**Job:** carry a belt-driven probe carriage across a scanning gantry. x = 0 is the machine's middle.

**Supports**
- Two 40 mm square posts from above at x = ±350, each with an M8 thread in its end.
- Two ledges from below at x = ±986.

**What it carries**
- On the rear face, a size 15 guide rail 1,760 mm long with M4 screws every 60 mm. The belt runs 40 mm above the rail.
- A pulley housing on each end, held by two M8 screws 40 mm apart. The left one starts at the legs' inner face, x = −1,010. The right one must stand wholly outside the legs, whose outer face is at x = 1,090.
- Three M12 x 1 proximity switches at x = −800, −480 and 800, level with the gap between rail and belt.

**Loads:** carriage and payload of 17 kg, centred 108 mm behind the beam's middle. Sag under 0.2 mm.

**Number:** two a year.

Most fixings lie in rows along the length, and at two a year a slotted profile gives them without machining. I take a 40 x 80 section in 6063-T6, standing upright, sawn to 2,110 mm. It runs from x = −1,010 to 1,100, so the right housing clears the legs by 10 mm. Rail and belt then lie on the two slot lines, 40 mm apart.

The longest span is 700 mm. The four outer lips alone, about 54 mm² each at 38 mm from the middle, give over 300,000 mm⁴. With 170 N at mid-span the sag is below 0.06 mm, and the hollow section also resists the carriage's 18 N m twist.

What remains is drilled in a jig:
- two 9 mm holes down through the full height, for the screws into the posts
- three M12 x 1 holes at mid-height, where the face has no slot
- M8 threads in both cores at each end, for the housings

The beam is anodised.

The model, in CadQuery:

```python
"""Cross beam. It lies along z, from its left end at z = 0 (the machine's x = -1010); +x is its rear and +y is up."""

import cadquery as cq

SIDES = (-1, 1)


def row(count, pitch):
    return [(k - (count - 1) / 2) * pitch for k in range(count)]


CELL, SLOT_MOUTH, SLOT_LIP, SLOT_ROOM, SLOT_DEEP, CORE_BORE, PROFILE_R = 40, 8.2, 4.3, 20, 12.2, 6.8, 3
CELLS = row(2, CELL)
HANGER_X = 350
CROSS_LEFT = -1010
CROSS_L = 2110
SWITCHES = (-800, -480, 800)
HANGER_D = 9  # M8 clearance
SWITCH_D = 12  # M12 x 1
END_D, END_DEPTH = 8, 22  # M8, tapped into the core bores


def profile(cells, length):
    """Slotted profile, 40 along x and cells x 40 along y."""
    half = [(SLOT_MOUTH / 2, 0), (SLOT_MOUTH / 2, SLOT_LIP), (SLOT_ROOM / 2, SLOT_LIP), (SLOT_ROOM / 2, 7.8), (5.6, SLOT_DEEP)]
    mouths = [((s * CELL / 2, y), s * 90) for s in SIDES for y in row(cells, CELL)] + [((0, s * cells * CELL / 2), 90 + s * 90) for s in SIDES]

    body = cq.Workplane("XY").rect(CELL, cells * CELL).extrude(length).edges("|Z").fillet(PROFILE_R)

    slot = cq.Workplane("XY").polyline(half + [(-u, v) for u, v in half[::-1]]).close().extrude(length)
    for (x, y), turn in mouths:
        body = body.cut(slot.rotate((0, 0, 0), (0, 0, 1), turn).translate((x, y, 0)))

    cores = cq.Workplane("XY").pushPoints([(0, y) for y in row(cells, CELL)]).circle(CORE_BORE / 2).extrude(length)
    corners = (
        cq.Workplane("XY")
        .rarray(CELL - 10, cells * CELL - 10, 2, 2)
        .rect(6, 6)
        .extrude(length)
        .edges("|Z")
        .fillet(1)
    )
    body = body.cut(cores).cut(corners)

    if cells == 2:
        waist = [
            (17, -8), (17, 8), (11, 8), (5.5, 13.5),
            (-5.5, 13.5), (-11, 8), (-17, 8),
            (-17, -8), (-11, -8), (-5.5, -13.5),
            (5.5, -13.5), (11, -8),
        ]
        body = body.cut(cq.Workplane("XY").polyline(waist).close().extrude(length))
    return body


hanger_holes = (
    cq.Workplane("XZ")
    .pushPoints([(0, s * HANGER_X - CROSS_LEFT) for s in SIDES])
    .circle(HANGER_D / 2)
    .extrude(CELL, both=True)
)
switch_holes = (
    cq.Workplane("YZ")
    .pushPoints([(0, x - CROSS_LEFT) for x in SWITCHES])
    .circle(SWITCH_D / 2)
    .extrude(CELL / 2, both=True)
)
left_holes = cq.Workplane("XY").pushPoints([(0, c) for c in CELLS]).circle(END_D / 2).extrude(END_DEPTH)
right_holes = left_holes.translate((0, 0, CROSS_L - END_DEPTH))

result = (
    profile(2, CROSS_L)
    .cut(hanger_holes)
    .cut(switch_holes)
    .cut(left_holes)
    .cut(right_holes)
)
```
